Design the small front roller of a 3 kg robot vacuum. It turns on a fixed steel pin, 3 mm across, whose centre is 10 mm above the floor. The acetal fork that holds the pin leaves 18.4 mm between its cheeks and swivels freely as the robot steers. The roller carries up to 15 N at 0.3 m/s, over hard floors, carpet, grit and hair. It must not mark floors or drag sideways when the fork swings round. Owners pull it out to clean it. We need 100,000 a year.

At 0.3 m/s a roller 20 mm across turns at about 290 rpm under a light load, so it can run straight on the steel pin without a bushing. PA6 suits that, and it also rubs well against the acetal cheeks.

The roller is 18 mm wide, which leaves 0.2 mm at each side. Its outside is a barrel: 20 mm across in the middle and 17.4 at the ends. On hard floor it touches near its middle only, so it scrubs little as the fork swings.

A solid roller would sink and cool slowly. Instead a 2.4 mm web joins hub and rim, with a hollow on each side. The mould parts round the middle, and both halves draw outward. The bore therefore narrows from each end to 3.14 mm at the centre, and chamfers guide the pin in.

The part in build123d (millimetres):

```python
"""Caster roller, drawn with the pin's axis along z and the roller's centre at the origin."""

from math import acos, sin, tan
from build123d import *

LEAD = 0.3  # lead-in chamfer of bores and pins
CASTER_R = 10
CASTER_W = 18


def closed(runs):
    """A face from runs of one point (a corner) or three (an arc), joined by lines."""
    runs, edges = [[Vector(*p) for p in run] for run in runs], []
    for run, following in zip(runs, runs[1:] + runs[:1]):
        if len(run) == 3:
            edges.append(Edge.make_three_point_arc(*run))
        if (run[-1] - following[0]).length > 1e-5:
            edges.append(Edge.make_line(run[-1], following[0]))
    return Face(Wire(edges))


def outline(*corners):
    """A face through corners (x, y) or (x, y, radius)."""
    runs = []
    for before, corner, after in zip(corners[-1:] + corners[:-1], corners, corners[1:] + corners[:1]):
        at, r = Vector(*corner[:2]), corner[2] if len(corner) > 2 else 0
        a, b = ((Vector(*p[:2]) - at).normalized() for p in (before, after))
        half = acos(max(-1, a.dot(b))) / 2
        runs.append([at + a * (r / tan(half)), at + (a + b).normalized() * (r / sin(half) - r), at + b * (r / tan(half))] if r else [at])
    return closed(runs)


def turned(*profile):
    """A profile of (r, z) or (r, z, corner radius), revolved about z."""
    return Solid.revolve(outline(*profile).moved(Plane.XZ.location), 360, Axis.Z)


half = CASTER_W / 2
with BuildPart() as roller:
    upper = [(1.66, half - LEAD), (1.66 + LEAD, half), (3.3, half), (3.4, 1.2), (7.4, 1.2), (7.5, half - 0.6), (CASTER_R - 1.3, half - 0.6), (CASTER_R - 0.2, half / 2, 12)]
    add(turned(*upper, (CASTER_R, 0), *((p[0], -p[1], *p[2:]) for p in upper[::-1]), (1.57, 0)))

result = roller.part
```
